- Moves with a lift's carriage at up to 75 mm/s and interrupts three fixed slotted light sensors, each with a 5 mm slot.
- Datum: carriage's mid-length (x, forwards), its flat side (y, outwards), screw axis (z).
- Mounting: M3 threads at x ±18.5, z 28; the flat spans x ±31, z 16 to 42.
- Lower limit: slot centred on y 1, beam at z 31. It must trip when the beam is at x −43. The slot's floor lies 6 mm beyond the beam, and the carriage may overrun by 5.
- Home and upper limit: beams at y 7.5, z −3, slots open towards the carriage with their floor at y 13.5. Home trips at x 5, upper at x 21.
- A rail's side stands at y −2, below z 4.
- Stray reflections must not reach the sensors. 200 a year.

One sheet part can serve all three sensors if it blocks light in two planes. I laser-cut it from 2 mm 5052, which bends well, and fold it once.

The flat body carries a tab back to x −43. At 2 mm thick it runs centred in the lower sensor's slot, with 1.5 mm on each side, and after 5 mm of overrun 1 mm is left to the slot's floor.

A 16 mm wide strip hangs down and bends outward at z −3 as a vane. Its two edges, at x 5 and 21, are the trip points for home and upper limit. It reaches 11 mm out, 3.5 past the beams and 2.5 short of the slots' floors. The inside bend radius equals the thickness.

Black anodising dulls it only in visible light: slotted sensors mostly use near infrared, which a dyed coating still reflects. What keeps reflections from the receivers is the way the sheet stands: tab and vane are opaque and square to their beams, so they throw the light back towards the emitter.

CAD program (CadQuery, mm):

```python
"""Flag. Origin: the face on the carriage, at mid-length and axis height. The tab trips the lower limit, the vane the others."""

import cadquery as cq

CLEARANCE = {3: 3.4, 4: 4.5, 5: 5.5, 6: 6.6, 8: 9}
CARRIAGE_X = 151
CARRIAGE_W = 76
TRAVEL = (-28, 35)
LIMIT_LEAD = 2
SENSOR_BEAM = 12
FLAG_T, FLAG_TAB, FLAG_BODY = 2, (24, 38), (18, 25)  # tab: lower and upper edge; body: lower edge, far end
VANE_X, VANE_Z, VANE_REACH = (5, 21), -3, 11
FLAG_SCREWS = [(-18.5, 28), (18.5, 28)]
SHELF_AT = 55
SHELF_TAB_X = 15
LOWER_SENSOR = (SHELF_AT + SHELF_TAB_X, (CARRIAGE_W + FLAG_T) / 2, sum(FLAG_TAB) / 2)
FLAG_TIP = LOWER_SENSOR[0] + SENSOR_BEAM - (CARRIAGE_X + TRAVEL[0] + LIMIT_LEAD)

FLAG_OUTLINE = [(FLAG_TIP, FLAG_TAB[1]), (FLAG_TIP, FLAG_TAB[0]), (-FLAG_BODY[1], FLAG_TAB[0]), (-FLAG_BODY[1], FLAG_BODY[0]), (VANE_X[0], FLAG_BODY[0]),
                (VANE_X[0], VANE_Z + 1.5 * FLAG_T), (VANE_X[1], VANE_Z + 1.5 * FLAG_T), (VANE_X[1], FLAG_BODY[0]), (FLAG_BODY[1], FLAG_BODY[0]), (FLAG_BODY[1], FLAG_TAB[1])]

low, high = VANE_Z - FLAG_T / 2, VANE_Z + FLAG_T / 2

plate = (
    cq.Workplane("XZ")
    .polyline(FLAG_OUTLINE)
    .close()
    .extrude(-FLAG_T)
    .edges("|Y and (not <Z)")
    .fillet(1)
)

vane = (
    cq.Workplane("YZ", origin=(VANE_X[0], 0, 0))
    .polyline([(0, high + 2 * FLAG_T), (0, low), (VANE_REACH, low), (VANE_REACH, high), (FLAG_T, high), (FLAG_T, high + 2 * FLAG_T)])
    .close()
    .extrude(VANE_X[1] - VANE_X[0])
    .edges("|X and <Y and <Z")
    .fillet(2 * FLAG_T)
    .edges(cq.selectors.NearestToPointSelector((sum(VANE_X) / 2, FLAG_T, high)))
    .fillet(FLAG_T)
)

holes = cq.Workplane("XZ").pushPoints(FLAG_SCREWS).circle(CLEARANCE[3] / 2).extrude(-FLAG_T)

result = plate.union(vane).cut(holes)
```
